A child pushes this pin into a gear by hand to hang a leg's connecting rod on it, and should be able to pull it out again.

From the gear's hub face outward, the rod lies between 0.8 and 2.8 mm and has a 5.5 mm hole, in an eye 9.6 mm across. It must turn freely on the pin and not slip off. Outside the rod there is free room for 11 mm.

Into the gear runs a 3.2 mm hole, 10.6 mm deep. It is straight from 2.5 to 8.1 mm below the hub face and a little wider towards both ends.

The pin circles at 102 rpm. If the leg is held while the motor runs, the rod pushes sideways with about 16 N, and more near the crank's dead points. Plastic parts all round, no grease, 1.6 million a year.

The rod needs a bearing, a stop and something to hold, so the pin is a stepped ABS moulding with all three in line.

A 5.2 mm journal, 3.0 mm long, gives the rod 0.3 mm of play. An 8.6 mm flange keeps it on. Beyond the flange stands a flat tab, 6.8 mm wide and 2.2 thick, for finger and thumb.

The shank is 8.4 mm long, and only the 2.8 mm at its tip grips. There, four crush ribs bite 0.15 mm each in the straight part of the hole, so the hold does not depend on exact diameters.

A held leg is the worst case. If only the ribbed tip resisted, 16 N × 7.4 mm on a 3.1 mm shank would be 40 MPa, about the limit for ABS. The shank bends against the hole's wall before that, which shortens the lever; a stall test must confirm it.

The mould parts along the axis, in the plane of the tab.

CAD program (build123d, mm):

```python
"""Crank pin."""

from build123d import *

END_PLAY = 0.2
SLIP = 0.1  # play of what is pushed in and stays
GRIP, CRUSH_RIB = 0.02, 0.4  # a press fit is only so tight across: crush ribs hold it
RIB_BITE = 0.15
LEAD_IN, SEAT_L = 0.4, 2.8
PLATE_OUT = 5.7
HUB_OUT = PLATE_OUT + END_PLAY
CRANK_HUB_OUT = PLATE_OUT - 2 * END_PLAY  # the gear's hub face; this and the next heights count from the gear's middle plane
LINK_T = 2
FIRST_LAYER = HUB_OUT + END_PLAY  # the rod's inner face
SECOND_LAYER = FIRST_LAYER + LINK_T + END_PLAY  # the flange's inner face
JOURNAL_D = 5.2
CRANK_SHANK_D, CRANK_SHANK_L = 3.2, 8.4
FLANGE_D, FLANGE_T = 8.6, 1.3
NECK_D, NECK_T = 7.4, 1.7
TAB_W, TAB_T, TAB_L, TAB_R = 6.8, 2.2, 6.5, 2.6
ON_FLOOR = (Align.CENTER, Align.CENTER, Align.MIN)


def level(z):
    return Plane.XY.offset(z)


def crush_ribs(crest_r, way, count=4, first=0):
    """Vee ribs with their crests on that radius, pointing outward (1) or inward (-1)."""
    with BuildSketch() as ribs:
        with PolarLocations(crest_r - way * CRUSH_RIB, count, start_angle=first):
            RegularPolygon(CRUSH_RIB, 4)
    return ribs.sketch


def ribbed_peg(hole_d, length, seat_l=SEAT_L):
    """A peg from z = 0 upward for that hole. Only the seat at its tip grips, with a lead-in and four crush ribs."""
    r = (hole_d + GRIP) / 2
    with BuildPart() as peg:
        Cylinder((hole_d - SLIP) / 2, length, align=ON_FLOOR)
        with BuildSketch(level(length - seat_l)):
            Circle(r)
            add(crush_ribs(hole_d / 2 + RIB_BITE, 1))
        extrude(amount=seat_l)
        with BuildSketch(Plane.XZ):
            Polygon((r - LEAD_IN / 2, length), (r + LEAD_IN, length), (r + LEAD_IN, length - 3 * LEAD_IN), align=None)
        revolve(axis=Axis.Z, mode=Mode.SUBTRACT)
    return peg.part


shank_d = CRANK_SHANK_D
shank_l = CRANK_SHANK_L
journal_l = SECOND_LAYER - CRANK_HUB_OUT

head = journal_l + FLANGE_T + NECK_T
with BuildPart() as pin:
    with BuildSketch(Plane.XZ):
        Polygon((0, 0), (JOURNAL_D / 2, 0), (JOURNAL_D / 2, journal_l),
                (FLANGE_D / 2, journal_l), (FLANGE_D / 2, journal_l + FLANGE_T), (NECK_D / 2, journal_l + FLANGE_T), (NECK_D / 2, head), (0, head), align=None)
    revolve(axis=Axis.Z)
    add(ribbed_peg(shank_d, shank_l), rotation=(180, 0, 0))
    with BuildSketch(Plane.XZ) as tab:
        with Locations((0, head - NECK_T / 2)):
            Rectangle(TAB_W, TAB_L + NECK_T / 2, align=(Align.CENTER, Align.MIN))
        fillet(tab.vertices().group_by(Axis.Y)[-1], TAB_R)
    extrude(amount=TAB_T / 2, both=True)

result = pin.part
```
